The seat of a powered wheelchair stands on a single post. Between post and seat sits the part to be designed, which carries the whole rider.

- Datum: the post's axis, at the part's upper face. The post is 38 mm in diameter and passes up through the part.
- Two 25 mm steel tubes for the backrest lie on the upper face, fore and aft, 31.5 mm either side of the axis, and are welded on.
- The seat rests on two wooden bars, 25 mm wide, 64 mm either side of the axis; the 2.5 mm floor of a plastic seat pan lies between them and the part. Four M8 bolts come up from below into the bars, at 64 mm to each side of the axis and 50 mm ahead of it and behind. The seat's middle is 70 mm ahead of the axis.
- Worst loads: a rider of 1,200 N on the seat's side edge, 226 mm from the axis, or on its front edge, 286 mm ahead of the axis.
- Indoor use, with some damp; coated after welding.
- Yearly need: 50.

A rider on the seat's edge levers on the bars. The near one presses with 1,200 × (226 + 64) / 128 = 2.7 kN, the far one pulls. At the post's edge, 45 mm from the near bar, that is 122 N·m.

A flat plate, 140 mm long and 6 mm thick, has 840 mm³ there and sees 146 MPa on average. Round the post it peaks at an estimated 270 MPa, still to be tested. S235 would yield at that; S355 does not. At 5 mm the peak would rise to about 390 MPa, too much for S355 as well.

On the seat's front edge the same rider tips the bars over the plate's front edge, 70 mm from the axis, and pulls at the rear bolts. The plate's edge then carries 1,200 × (286 + 50) / 120 = 3.4 kN, which makes 171 N·m at the post. Over the plate's width of 160 mm, with 960 mm³, that is 179 MPa on average and, in the same proportion, some 330 MPa at the peak. This leaves out the backrest's tubes, which stiffen the plate fore and aft. By that estimate S355 still holds, with little to spare. The side load, too, lies 70 mm ahead of the post and presses mostly on the plate's front corner, so its peak may pass 270 MPa. The test must load both edges at these places.

The plate is 160 mm wide, so each bar bears on it, through the pan's floor, over its full 25 mm. Laser cutting gives outline and holes in one step: 38.3 mm for the post, which leaves it room to slide in before welding, and four of 9 mm for the bolts. The corners are rounded by 10 mm.

CAD program (OpenSCAD, mm):

```openscad
// Seat plate, drawn with its underside on z = 0; the brief's datum, the upper face, lies at z = 6.

$fn = 96;

CLEAR_8 = 9;  // ISO 273 clearance hole
SEAT_PLATE = [160, 140];
SEAT_PLATE_T = 6;
SEAT_BOLTS = [128, 100];
SEAT_POST_D = 38;
eps = 0.01;

module corners(size) {
    for (x = [-1, 1], y = [-1, 1])
        translate([x * size[0] / 2, y * size[1] / 2])
            children();
}

module hole(d, z0, z1) {
    translate([0, 0, z0 - eps])
        cylinder(d = d, h = z1 - z0 + 2 * eps);
}

module rounded_rectangle(size, radius) {
    offset(r = radius)
        square([size[0] - 2 * radius, size[1] - 2 * radius], center = true);
}

difference() {
    linear_extrude(SEAT_PLATE_T)
        rounded_rectangle(SEAT_PLATE, 10);
    corners(SEAT_BOLTS)
        hole(CLEAR_8, 0, SEAT_PLATE_T);
    hole(SEAT_POST_D + 0.3, 0, SEAT_PLATE_T);
}
```
